A robot hand's wrist tilts sideways on two bearing rings, and this support holds both rings above the drive box. From the middle of the tilt axis, in mm (x across, y along the axis, z up):
- Box top at z -30, with M3 screws from below at (±26, ±16.5) and an opening of 40 x 26 for 32 moving sheaths.
- Rings on faces at y ±21: M3 at x ±29.5, z -11, and 3 mm dowels at z -25.5, x 12 and -8 in front, -12 and 8 behind.
- A yoke turns between the rings. Its hub has a radius of 16, and its underside then rises outward at 22.5° on both sides, on lines through the tilt axis.
- The tilt must stop at about 28°, against up to 4.5 N m.
- Foot no wider than 110. Mass counts.
- Dry indoor use; 100 a year.

Ring faces, dowel holes and stop belong in one piece, since they set the wrist's geometry. At 100 a year I mill it from 6061.

The stop needs no extra part. The sides slope up at 54° to a corner at x 29.1, z -3, which lies 5.9° below the axis. The yoke's 22.5° flank meets it after 28.4°. At 4.5 N m the corner takes about 155 N, little for a solid horn.

A 42 mm bore clears the hub by 5 mm, and the sheaths' opening runs down through it. To save mass, the 96 mm foot has a pocket of 64 x 24 mm, 15 mm deep, and beyond x 34 only a 20 mm wide rib is left. Threads are 8.5 mm deep for the rings and 10 mm for the foot, about three diameters, as aluminium threads are soft.

The model, in CadQuery:

```python
"""Saddle."""

import math
import cadquery as cq

BOX_H = 227
THROAT = (40, 26)
TILT_Z = BOX_H + 30
RING_Y = 21
RING_POCKET = 21
RING_SCREW, RING_DOWELS, SADDLE_SCREW = (29.5, -11), [(12, -25.5), (-8, -25.5)], (26, 16.5)
SADDLE_HOLLOW = (64, 24, 15)                          # pocket in the saddle's foot
SADDLE_FOOT, SADDLE_SLOPE, HORN_Z, GUSSET_X, GUSSET_Y = 48, 54, -3, 34, 10
TIGHT = 0.03
LEAD = 0.3
PIN_D = 3
SIDES = (-1, 1)


def tan(angle):
    return math.tan(math.radians(angle))


def turned(profile, at, way):
    """Revolves corners (depth, radius) about the line through at along way, which is square to X."""
    plane = cq.Plane(origin=at, xDir=way, normal=(1, 0, 0))
    return cq.Workplane(plane).polyline(profile).close().revolve(360, (0, 0, 0), (1, 0, 0))


def hole(at, way, d, deep, lead):
    """A hole into the face at at: it ends in the drill's cone; lead: its mouth is chamfered."""
    r = d / 2
    return turned([(0, 0), (0, r + lead), (lead, r), (deep, r), (deep + r / tan(59), 0)], at, way)


def tapped(at, way, d, deep):
    """A blind thread, with the tap drill three pitches deeper."""
    core = {2: 1.6, 2.5: 2.05, 3: 2.5}[d] / 2
    floor = deep + 6 * (d / 2 - core)
    return turned(
        [(0, 0), (0, d / 2), (deep, d / 2), (deep, core), (floor, core), (floor + core / tan(59), 0)], at, way
    )


foot = BOX_H - TILT_Z
horn = SADDLE_FOOT - (HORN_Z - foot - 1) / tan(SADDLE_SLOPE)
base = cq.Workplane("XY", origin=(0, 0, foot))

# the horns stop the tilt
saddle = (
    cq.Workplane("XZ")
    .polyline([
        (SADDLE_FOOT, foot), (SADDLE_FOOT, foot + 1), (horn, HORN_Z),
        (-horn, HORN_Z), (-SADDLE_FOOT, foot + 1), (-SADDLE_FOOT, foot),
    ])
    .close()
    .extrude(RING_Y, both=True)
)
saddle = (
    saddle
    .cut(cq.Workplane("XZ").circle(RING_POCKET).extrude(30, both=True))
    .cut(base.rect(*THROAT).extrude(-foot).edges("|Z").fillet(5))
    .cut(base.rect(*SADDLE_HOLLOW[:2]).extrude(SADDLE_HOLLOW[2]).edges("|Z").fillet(5))
    .cut(
        base.rarray(GUSSET_X + 50, GUSSET_Y + 22, 2, 2)
        .rect(50 - GUSSET_X, 22 - GUSSET_Y)
        .extrude(-foot)
    )
)
for s in SIDES:
    for t in SIDES:
        saddle = saddle.cut(tapped((s * RING_SCREW[0], t * RING_Y, RING_SCREW[1]), (0, -t, 0), 3, 8.5))
        saddle = saddle.cut(tapped((s * SADDLE_SCREW[0], t * SADDLE_SCREW[1], foot), (0, 0, 1), 3, 10))
    for x, z in RING_DOWELS:
        saddle = saddle.cut(hole((-s * x, s * RING_Y, z), (0, -s, 0), PIN_D - TIGHT, 6.5, LEAD))

result = saddle
```
